- Takes a linkage pin beside the rod of an electric cylinder and passes its force to the rod.
- Datum: the rear face, z = 0, on the rod's axis; y points up.
- Rod: a 5/8-18 UNF stud on the axis reaches z = 18.5. A jam nut, 23.8 mm across flats, sits on the stud just behind the rear face.
- Linkage: an 8 mm pin, lying across, 44 mm above the axis. It turns in a bronze bush, 12 mm outside and 16 mm long.
- Load: 1,000 N at the pin, parallel to the rod, both ways.
- The stud is bonded in for good.
- Open to dust and splashes.
- Build rate: 600 a year.

The pin's force bends the block about its stud: 1,000 N x 44 mm = 44 N m. The weakest section is at the stud's hole, where a boss 24 mm wide leaves about 8 mm of steel in all. With 23 mm of depth that gives 44,000 / (8.1 x 23² / 6) = 62 MPa, comfortable for C45.

The arm needs less, so from 13 mm above the axis it is 18 mm wide, enough for the 16 mm bush. There the stress is about 20 MPa.

The block is milled from flat bar: both faces stay parallel, and the steps, eye and thread follow. The thread runs right through, so the stud gets its full 18.5 mm. The eye sits halfway along the 23 mm, with 5.5 mm of steel on each side, where the force acts, and 4 mm above. Paint protects it outside the threads and seat. The underside falls to a rounded ridge.

The model, in CadQuery:

```python
"""Lever block."""

import cadquery as cq

LEAD_IN = 0.5  # chamfer at both ends of the eye's bore
STUD_D = 15.875
LEVER_L, LEVER_BOSS, LEVER_W, LEVER_TOP, LEVER_R = 23, 24, 18, 54, 4
LEVER_STEP, LEVER_CHINE, LEVER_KEEL = 13, 9.5, 13.5  # where the arm begins; the underside falls from its ends to a ridge
EYE_Y, EYE_BUSH = 44, (8, 12, 16)


def facing(origin, way):
    """A workplane on a face whose outward normal is way."""
    return cq.Workplane(cq.Plane(origin=origin, xDir=(0, 1, 0), normal=way))


def lever_side():
    """The lever block's outline square to its eye."""
    return (
        cq.Workplane("YZ")
        .polyline([(-LEVER_CHINE, LEVER_L), (-LEVER_KEEL, LEVER_L / 2), (-LEVER_CHINE, 0), (LEVER_TOP, 0), (LEVER_TOP, LEVER_L)])
        .close()
    )


cheeks = (
    cq.Workplane("XY")
    .pushPoints([(s * (LEVER_W + LEVER_BOSS) / 2, LEVER_STEP) for s in (-1, 1)])
    .box(LEVER_BOSS, LEVER_TOP, LEVER_L, centered=(True, False, False))
)

lever = (
    lever_side()
    .extrude(LEVER_BOSS / 2, both=True)
    .edges("<Y")
    .fillet(2 * LEVER_R)
    .cut(cheeks)
    .faces(">Y")
    .edges("|Z")
    .fillet(LEVER_R)
    .copyWorkplane(cq.Workplane("XY", origin=(0, 0, LEVER_L)))
    .hole(STUD_D)
)

# the eye, with a lead-in at each end
for s in (-1, 1):
    lever = lever.copyWorkplane(facing((s * LEVER_W / 2, EYE_Y, LEVER_L / 2), (s, 0, 0))).cskHole(
        EYE_BUSH[1], EYE_BUSH[1] + 2 * LEAD_IN, 90, depth=LEVER_W
    )

result = lever
```
